The big steering pulley of a wheel unit is a hollow aluminium drum with its teeth open at the top, so that they can be cut from there. It needs an upper flange to keep the belt from climbing off.

Datum: the pulley's axis and top face. The drum's bore is 87.6 mm and runs at least 5 mm straight down. The teeth are 94.35 mm across, and the belt's back runs at 97.75 mm diameter. A fixed post stands with its near side 49.7 mm from the axis. Inside the drum a gear that turns with it reaches out to 40 mm radius, up to 1 mm above the top face. Other gears pass 9.8 mm above that face. The belt only drifts against the flange, at up to 340 rpm. There's no room for screws in the drum's wall. Build rate is 1,500 a year.

With no room for screws, the flange is pressed into the drum. A spigot of 87.68 mm goes 3.5 mm into the 87.6 mm bore. If the drum didn't give at all, that 0.08 mm would squeeze the ring at 0.08 / 87.6 x 70,000 = 64 MPa, well within 6061-T6.

The rim is 98 mm across and 1.5 mm thick. It reaches 0.1 mm beyond the belt's back, though its flat face ends 0.2 mm short of that at the chamfer, and it passes the post with 0.7 mm to spare. A larger rim would cover more but use up that gap.

The bore is 85.6 mm, so the spigot's wall is about 1 mm and the gear inside clears it by 2.8 mm. The ring is turned and bored from tube, because solid bar would mostly become chips, then parted off and faced. Edges have 0.3 mm chamfers, which also lead the spigot in.

The model, in FreeCAD:

```python
"""Pulley flange, rim up. Z = 0 is the spigot's foot, 3.5 mm below the drum's top face."""

import FreeCAD as App
import Part
from FreeCAD import Vector

LEAD = 0.4  # default chamfer; this ring takes SPACER_LEAD instead
FLANGE_T = 1.5
FLANGE_D, FLANGE_BORE = 98, 85.6
FLANGE_SPIGOT, FLANGE_PRESS = 3.5, 0.08
DISH_R = 43.8
PULLEY_FLANGE_STEPS = [(2 * DISH_R + FLANGE_PRESS, FLANGE_SPIGOT), (FLANGE_D, FLANGE_SPIGOT + FLANGE_T)]


def half_section(points):
    """What is revolved about Z, from (radius, height) corners."""
    corners = [Vector(r, 0, z) for r, z in points]
    return Part.Face(Part.makePolygon(corners + corners[:1]))


def stepped(steps, lead=LEAD):
    """The (radius, height) corners of a stepped shaft from foot to head, each outside corner chamfered."""
    radii, ends, points = [0, *(d / 2 for d, _ in steps), 0], [0, *(z for _, z in steps)], []
    for below, above, z in zip(radii, radii[1:], ends):
        c = min(lead, abs(above - below) / 2)
        points += [(below, z), (above - c, z), (above, z + c)] if above > below else [(below, z - c), (below - c, z), (above, z)]
    return points[1:-1]


def shaft_section(steps, bore=0, lead=LEAD):
    length, r = steps[-1][1], bore / 2
    inside = [(r + lead, length), (r, length - lead), (r, lead), (r + lead, 0)] if bore else [(0, length), (0, 0)]
    return half_section(stepped(steps, lead) + inside)


SPACER_LEAD = 0.3
steps = PULLEY_FLANGE_STEPS
bore = FLANGE_BORE
lead = SPACER_LEAD

tube = shaft_section(steps, bore, lead).revolve(Vector(0, 0, 0), Vector(0, 0, 1), 360)

result = tube
Part.show(result)
```
